- Purpose: stiffen the top rail of a mower's side wall against twisting, and hold the inner ends of two pivot bosses.
- Datum: x forward, y outward from the middle, z up.
- The rail is an open angle of 4 mm steel: a wall with its inner face at y 286, and a top flange reaching in to y 252, underside at z 333. The wall runs down to z 277 ahead of x 215, and lower behind it.
- A cross tube closes the front at x 380. A gear motor stands behind x −100.
- Bosses of 28 mm diameter run along y at (x 296, z 313) and (x −5, z 313), from y 242 to the wall.
- The lift's arms sweep out to y 248.
- Load: about 100 Nm of twist along the rail.
- Wet clippings; welded frame.
- 1,000 a year, for left and right sides.

An open angle hardly resists twist. Ahead of x 215, with about 98 mm of 4 mm plate, its torsion constant is near 2,100 mm⁴, so 100 Nm would turn those 165 mm by nearly 6 degrees. Closing it to a box of 60 × 38 raises the constant there more than a hundredfold. Shear in a 3 mm strip is then about 100,000 / (2 × 1,950 × 3) = 9 MPa, so plain S235 is enough.

The strip is laser-cut and folded once into an L. Its 56 mm web stands at y 252 under the flange's edge, 4 mm clear of the arms. Its 34 mm foot reaches the wall at z 277. Both free edges are easy to reach for welding.

Two 28.4 mm holes pass the bosses and let them be welded at a second point. The strip runs from x −89 to 380. That puts the holes 150.5 mm either side of its middle, so the same piece fits both sides.

The model, in CadQuery:

```python
"""Rail strip. Closes the rail to a box, which resists twisting, and carries the inner ends of the pivot bosses. z points to the wall, from y 252 of the brief; y is the brief's z; x runs along the rail from the strip's middle, at the brief's x 145.5."""

import cadquery as cq

PLATE = 4
FRONT_X = 410
RAIL_TOP, RAIL_H, RAIL_W = 337, 60, 38
RAIL_BOTTOM = RAIL_TOP - RAIL_H
STRIP_REAR = -89
TUBE = 30
STRIP_X = (STRIP_REAR + FRONT_X - TUBE) / 2
FRONT_PIVOT, REAR_PIVOT = (296, 313), (-5, 313)
PIVOTS = (FRONT_PIVOT, REAR_PIVOT)
BOSS_D = 28
DECK_T = 3

strip = (
    cq.Workplane("YZ")
    .polyline(
        [
            (RAIL_BOTTOM, RAIL_W - PLATE),
            (RAIL_BOTTOM, 0),
            (RAIL_TOP - PLATE, 0),
            (RAIL_TOP - PLATE, DECK_T),
            (RAIL_BOTTOM + DECK_T, DECK_T),
            (RAIL_BOTTOM + DECK_T, RAIL_W - PLATE),
        ]
    )
    .close()
    .extrude(STRIP_X - STRIP_REAR, both=True)
)
strip = strip.edges(cq.selectors.NearestToPointSelector((0, RAIL_BOTTOM, 0))).fillet(2 * DECK_T)
strip = strip.edges(
    cq.selectors.NearestToPointSelector((0, RAIL_BOTTOM + DECK_T, DECK_T))
).fillet(DECK_T)

bosses = (
    cq.Workplane("XY")
    .pushPoints([(x - STRIP_X, z) for x, z in PIVOTS])
    .circle(BOSS_D / 2 + 0.2)
    .extrude(DECK_T)
)

result = strip.cut(bosses)
```
